To change a rotor blade's pitch, an upright link pushes on a lever fixed to the blade's grip. Distances run outward along the blade's pitch axis from the rotor's axis, and sideways from the pitch axis. The link's ball is 9 mm wide, is held by an M3 screw, and has its centre at 0 mm along and 39.5 mm sideways. The grip has a groove 12.02 mm wide from 100.6 to 123 mm along, its floor 23 mm sideways, with M4 threads at 106 and 118 mm. The lever swings down with the grip by up to 12°. Between the two, screw heads of the rotor head stand out to 28.8 mm sideways, 13.2 mm or more above and below the pitch axis, and must be passed. So must a stop bolt's head or nut at 32 mm along, which stands out to 32.2 mm sideways and begins 15.5 mm below the axis. The link pushes or pulls with up to 130 N, and 43 N in normal work. Any give turns the blade. The yearly need is 24.

The lever reaches 100 mm past the screw heads with 130 N at its end, so stiffness across a narrow gap decides it. It is milled from 7075-T6 flat bar.

The arm is 5 mm thick, between 30 and 35 mm sideways. At rest that clears the screw heads by 1.2 mm sideways, and it puts the ball's centre at 39.5 mm. It stands 12 mm high in the direction of the push. Swung down by 12°, its lower inner edge comes in to 28.1 mm sideways, but only 12.1 mm below the axis, and so stays 1.9 mm clear of the heads, which are domed. Its lowest edge, 13.1 mm below the axis, passes over the stop bolt with more than 2 mm to spare. At the root, 130 × 100.6 = 13.1 N m on 5 × 12² / 6 = 120 mm³ makes 109 MPa. Swung down by 12°, the arm also takes up to 130 × sin 12° = 27 N across its 5 mm, and 27 × 100.6 = 2.7 N m on 12 × 5² / 6 = 50 mm³ adds 54 MPa: about 160 MPa in all, a third of the alloy's yield strength. In normal work the end gives 0.3 mm, or 0.4° of pitch, and 0.5° when swung down by 12°.

From 100.6 to 123 mm the piece thickens to 12 mm and fills the groove down to its floor. The groove's flanks, with 0.02 mm of play, take the turning moment, so the two M4 screws only hold the pad in. If the pad slips under them, that play over 19.4 mm of straight flank lets the ball move 0.1 mm either way, a further 0.2° of pitch. The ball's M3 thread goes through the full 5 mm, and the bar runs 6 mm past it.

The part in OpenSCAD (millimetres):

```openscad
// Pitch horn. Lying on its outer face: X runs from the link's ball to the pad on the grip.

$fn = 96;

CLEAR_M4 = 4.5;
GRIP_R = [43, 100.6, 123, 163];
HORN_FLAT = 23;
HORN_SCREWS = [106, 118];
HORN_X = 30;
HORN_T = 5;
HORN_H = 12;
HORN_PAD = HORN_X + HORN_T - HORN_FLAT;
BALL_THREAD = 3;
CORNER_R = 3;
eps = 1;

module drill(x, d, depth) {
    translate([x, 0, -eps])
        cylinder(d = d, h = depth + 2 * eps);
}

module outline() {
    offset(r = CORNER_R)
        offset(delta = -CORNER_R)
            translate([-HORN_H / 2, -HORN_H / 2])
                square([GRIP_R[2] + HORN_H / 2, HORN_H]);
}

difference() {
    linear_extrude(HORN_PAD)
        outline();

    translate([-10, -HORN_H, HORN_T])
        cube([GRIP_R[1] + 10, 2 * HORN_H, HORN_PAD - HORN_T + eps]);

    for (r = HORN_SCREWS)
        drill(r, CLEAR_M4, HORN_PAD);
    drill(0, BALL_THREAD, HORN_T);
}
```
